Needed 4,000 times a year, this small gear shaft links the two stages of a microscope's fine focus: a 70-tooth brass wheel turns it, and it rolls round inside a 90-tooth acetal ring of module 0.3 and profile shift 0.4. It turns in a 2.5 mm bore through an aluminium disc 5 mm thick, 12 mm from the ring's axis; from the disc's inner face the ring's teeth lie 0.4 to 4.5 mm inward and are closed at the far end, and beyond the disc's outer face there are 8 mm for the wheel, which has a 2 mm bore 3.5 mm long. The ring slips before its teeth carry more than an estimated 33 N, and the greased gears are turned by hand at 10 to 40 °C.

The ring's 90 teeth and the 12 mm offset leave 90 - 2 x 12 / 0.3 = 10 teeth for the pinion. So few would be undercut, and a profile shift of 0.4 nearly prevents that.

Teeth and shaft are one piece of stainless 303, turned and then hobbed. The teeth are 4.2 mm long and stop 0.2 mm short of the ring's closed end. The journal is 2.47 mm across, just under the 2.49 mm tooth roots, so the hob runs out over it without marking it. It is 5.3 mm long in the 5 mm disc, which leaves 0.3 mm of end play between pinion and wheel. Pushed in until the wheel meets the disc, the pinion uses up its 0.2 mm and just touches the ring's closed end, which does no harm on greased acetal at hand speed.

The outer end steps down to 2.02 mm and is pressed into the wheel's 2 mm bore; the step stops the wheel clear of the disc. The teeth overhang the disc, so the tooth force of 33 / cos 20° = 35 N acts 2.35 mm from it and bends the journal with 35 x 2.35 / 1.48 = 56 MPa, little for this steel.

CAD program (FreeCAD, mm):

```python
"""Planet pinion, on its own axis. z runs outward: the disc's inner face is at z = 49.6 and its outer face, HUB_FACE, at 54.6. SUN is the pinion's number of teeth."""

import math
import FreeCAD as App
import Part
from FreeCAD import Vector

HUB_FACE = 54.6
FINE_MODULE = 0.3
SUN = 10
SHIFT = 0.4
EDGE = 0.25
Z = Vector(0, 0, 1)


def tan(angle):
    return math.tan(math.radians(angle))


def polar(r, angle):
    return Vector(r * math.cos(math.radians(angle)), r * math.sin(math.radians(angle)), 0)


def toothed(module, teeth, shift=0.0, thin=0.04, tip=1.0, root=1.25):
    """An involute wheel's face, with a tooth on +x and its root inside the base circle."""
    pitch = module * teeth / 2
    base = pitch * math.cos(math.radians(20))

    def involute(r):
        return math.degrees(math.sqrt(max(r * r / base ** 2 - 1, 0)) - math.acos(min(base / r, 1)))

    def half(r):
        return math.degrees((module * (math.pi / 2 + 2 * shift * tan(20)) - thin) / 2 / pitch) + involute(pitch) - involute(r)

    low, high = pitch + module * (shift - root), pitch + module * (shift + tip)
    radii, edges = [base, (base + high) / 2, high], []
    for k in range(teeth):
        middle = 360 * k / teeth
        rising = [polar(r, middle - half(r)) for r in radii]
        falling = [polar(r, middle + half(r)) for r in radii]
        feet = [polar(low, middle + a) for a in (-half(low), half(low), 180 / teeth, 360 / teeth - half(low))]
        edges += [
            Part.LineSegment(feet[0], rising[0]).toShape(),
            Part.Arc(*rising).toShape(),
            Part.Arc(rising[2], polar(high, middle), falling[2]).toShape(),
            Part.Arc(*falling[::-1]).toShape(),
            Part.LineSegment(falling[0], feet[1]).toShape(),
            Part.Arc(*feet[1:]).toShape(),
        ]
    return Part.Face(Part.Wire(edges))


def tip_d(module, teeth, shift=0.0):
    return round(module * (teeth + 2 + 2 * shift), 2)


start, end = 45.3, HUB_FACE - 5.1
tip_r = tip_d(FINE_MODULE, SUN, SHIFT) / 2
shoulder, top = HUB_FACE + 0.2, HUB_FACE + 3.7

# Turned blank, with its square corners broken
profile = [
    (0, start),
    (tip_r - EDGE, start),
    (tip_r, start + EDGE),
    (tip_r, end - EDGE),
    (tip_r - EDGE, end),
    (2.47 / 2, end),
    (2.47 / 2, shoulder),
    (2.02 / 2, shoulder),
    (2.02 / 2, top - EDGE),
    (2.02 / 2 - EDGE, top),
    (0, top),
]
points = [Vector(r, 0, z) for r, z in profile]
blank = Part.Face(Part.makePolygon(points + points[:1])).revolve(Vector(0, 0, 0), Z, 360)
# The seam of the blank goes into a tooth space
blank.rotate(Vector(0, 0, 0), Z, 180 / SUN)

# Tooth spaces
teeth = toothed(FINE_MODULE, SUN, SHIFT, tip=1.02)
teeth.translate(Vector(0, 0, start - 2))
teeth = teeth.extrude(Vector(0, 0, end - start + 4))
spaces = Part.makeCylinder(tip_r + 1, end - start + 1, Vector(0, 0, start - 1)).cut(teeth)

result = blank.cut(spaces)
Part.show(result)
```
